Needed: 1,000 a year of a small part that keeps a toothed belt on its pinion and sets the pinion's distance from a bearing, in a robot's roll drive.

- Shaft Ø10. Heights are from the pinion's upper face.
- Pinion: 18 teeth, Ø16.4 outside. The belt's back runs at Ø19.
- A 6200 bearing begins at 3 mm; its inner ring is Ø16.4 outside and turns with the shaft.
- The fixed housing has a lip from 1.5 to 3 mm, bored Ø26.
- An M4 screw in the shaft's end clamps pinion, this part and the inner ring together, with up to 4 kN.
- The belt runs lightly against it at up to 1,250 rpm.

Two jobs meet in 3 mm of height: a rim for the belt and a spacer for the bearing. One stepped ring, turned from 6061-T6 bar, does both.

The rim is Ø21 and 1 mm thick. It stands 1 mm proud of the belt's back, so the belt can't climb over it, and it ends 0.5 mm below the housing's lip.

Above it the hub narrows to Ø14. That presses on the inner ring alone and stays well inside the Ø26 lip. The hub's edge chamfer ends the contact at Ø13.6, and the rounded corner of the bearing's bore, up to 1 mm wide, starts it at Ø12. That leaves π × (6.8² − 6²) = 32 mm², so 4 kN of clamping is about 124 MPa, roughly half of the 240 MPa at which this alloy yields.

The bore is Ø10.1, a loose slide over the shaft. Clamping holds the ring, and 0.05 mm off centre does a belt rim no harm.

The model, in build123d:

```python
"""Pinion rim."""

import math
from build123d import *

UP = (0, 0, 1)
PITCH = {3: 0.5, 4: 0.7, 5: 0.8, 6: 1, 8: 1.25}  # ISO metric coarse
POINT = 140  # drill point


def slope(angle):
    return math.tan(math.radians(angle))


COUNTER_D = 10
RIM_D, RIM_T, RIM_HUB_D, RIM_L, RIM_BORE = 21, 1, 14, 3, COUNTER_D + 0.1
RIM_PROFILE = [(RIM_BORE / 2, 0, 0.3), (RIM_D / 2, 0, 0.3), (RIM_D / 2, RIM_T), (RIM_HUB_D / 2, RIM_T), (RIM_HUB_D / 2, RIM_L, 0.2), (RIM_BORE / 2, RIM_L)]


def corners(profile):
    """The profile's points, with a chamfer where a point has a third number."""
    out = []
    for k, point in enumerate(profile):
        here = Vector(*point[:2])
        beside = [profile[k - 1], profile[(k + 1) % len(profile)]] if len(point) > 2 else []
        out += [tuple(here + (Vector(*p[:2]) - here).normalized() * point[2])[:2] for p in beside] or [point]
    return out


def outline(points, plane=Plane.XY):
    return Face(Wire.make_polygon([plane.from_local_coords((*p, 0)) for p in points]))


def turn(profile, x=0, mode=Mode.ADD):
    """Revolves a profile of (radius, z) about an upright axis."""
    revolve(outline([(x + r, z) for r, z in corners(profile)], Plane.XZ), Axis((x, 0, 0), UP), mode=mode)


def pilot_depth(holes):
    return holes.depth + (2 * PITCH[holes.d] if holes.kind == "tap" else 0.6 * (holes.kind == "ream")) * holes.blind


def pilot_d(holes):
    return {"drill": holes.d, "ream": round(holes.d - 0.2, 1), "tap": round(holes.d - PITCH.get(holes.d, 0) + 0.01, 1)}[holes.kind]


def seats(holes, lift=0):
    """Where the screws of these holes bear."""
    way = Vector(holes.way)
    return [Location(Plane(Vector(p) + way * (holes.sink[1] - lift), z_dir=-way)) for p in holes.at]


def drill(*groups):
    for holes in groups:
        r, core, (sink_d, sink_depth) = holes.d / 2, pilot_d(holes) / 2, holes.sink
        mouth = [(sink_d / 2, 0), (sink_d / 2, -sink_depth), (r, -sink_depth)] if sink_d else [(r, 0)]
        tip = [(core, -holes.depth), (core, -pilot_depth(holes))] if holes.blind and core < r else []
        end = pilot_depth(holes) + core / slope(POINT / 2) * holes.blind
        tool = Solid.revolve(outline([(0, 0), *mouth, (r, -holes.depth), *tip, (0, -end)], Plane.XZ), 360, Axis.Z)
        with Locations(*seats(holes, sink_depth)):
            add(tool, mode=Mode.SUBTRACT)


def turned(profile, *holes):
    with BuildPart() as piece:
        turn(profile)
        drill(*holes)
    return piece.part


result = turned(RIM_PROFILE)
```
